For assembly and repair, the complete mast of a pallet stacker, about 500 kg, hangs from one point on its top cross tie. The tie is a steel bar, 45 mm deep, with a flat top and free space along its middle. When the mast is down, another plate covers the tie 137 mm above it and reaches 24 mm further back, so a soft sling has to come out to the rear and may pull up to 45° out of the straight. A clear plastic guard, held by two screws on the tie's rear face, stands 82 mm over the tie's top. Allow for a snatch of twice the weight. 150 masts a year.

The sling wants a wide, smooth opening, and the plate above limits the height. I cut a 60 mm hole, centred 49 mm over the tie, in a 15 mm plate of S355 that ends at 95 mm. That leaves 42 mm for the sling to turn in. The guard covers the whole hole from behind, so it must come off before the sling goes in.

The slanting pull bends the eye. Twice 500 kg at 45° gives 6.9 kN sideways. Half of it acts at the top of the hole and half at the eye's top, 16 mm higher, where the sling's other leg bends over; together they act midway. The worst section runs through the hole's lower half, 47 mm further down, where 39 mm of width is left: 6,900 × 47 / (39 × 15² / 6) = 222 MPa with square edges. The hole's rounded edges take about 16% off this resistance: 222 / 0.84 = 264 MPa. They also take 42 mm² off the area, so the upward part of the pull adds 6,900 / (39 × 15 − 42) = 13 MPa, which makes 277, or 78% of the 355 of this steel. In a straight pull the two sides of the hole, nearly 16 mm each, see only 9,800 / (2 × 15.6 × 15 − 42) = 23 MPa. The bar over the hole is left nearly round, with a resistance of 390 mm³; as a beam built in at both ends it sees 9,800 × 60 / 8 / 390 = 188 MPa.

The foot spreads to 132 mm for a longer weld to the tie. Laser cutting gives the whole shape, but it leaves square edges, and breaking them by hand is not enough: an edge can cut a loaded soft sling if its radius is smaller than the sling is thick, up to about 7 mm for a 1 t sling. So the edges of the hole and of the eye's top, which the sling also bends over, are milled round to 7 mm on both faces before the eye is welded on. The top's rounding stops 65 mm over the tie, wide of the sling: further down it would weaken the worst section again. The leg that comes over the eye's top also bends round the rear edge of the plate above: at 45° it climbs 44 mm by there and has only 42. That edge is square, so the sling must wear a sleeve made for sharp edges there.

The part in CadQuery (millimetres):

```python
"""Lifting eye, drawn flat: y is the height over the tie's top, z runs through the plate."""

import cadquery as cq

EYE_T, EYE_HALF, EYE_RISE, EYE_D, EYE_R = 15, 66, 49, 60, 46
EDGE_R, EDGE_FROM = 7, 65  # the edges that the sling bends over are as round as it is thick; the top's are rounded from that height up


def mirrored(half):
    """The points of a right half, followed by their mirror image."""
    return half + [(-x, y) for x, y in reversed(half) if x]


def eye_plate():
    """The plain plate, with its corners rounded."""
    return (
        cq.Workplane("XY")
        .polyline(mirrored([(EYE_HALF, 0), (EYE_HALF, 4), (EYE_HALF - 12, 8), (EYE_R - 8, EYE_RISE + EYE_R)]))
        .close()
        .extrude(EYE_T)
        .edges("|Z")
        .edges(cq.selectors.BoxSelector((-EYE_HALF + 11, 7, -1), (EYE_HALF - 11, 9, EYE_T + 1)))
        .fillet(8)
        .edges("|Z and >Y")
        .fillet(EYE_R - 4)
    )


def make_lifting_eye():
    plate = eye_plate()
    upper = (
        cq.Workplane("XY")
        .box(4 * EYE_HALF, 2 * EYE_R, 4 * EYE_T, centered=(True, False, True))
        .translate((0, EDGE_FROM, 0))
    )
    top, foot = plate.intersect(upper), plate.cut(upper)
    top = top.faces("|Z").edges().filter(lambda e: e.Center().y > EDGE_FROM + 1).fillet(EDGE_R)
    eye = cq.Workplane("XY").center(0, EYE_RISE).circle(EYE_D / 2).extrude(EYE_T)
    return (
        top.union(foot)  # its outer edges stay square
        .cut(eye)
        .edges("%CIRCLE")
        .filter(lambda e: abs(e.radius() - EYE_D / 2) < 0.01)
        .fillet(EDGE_R)
    )


result = make_lifting_eye()
```
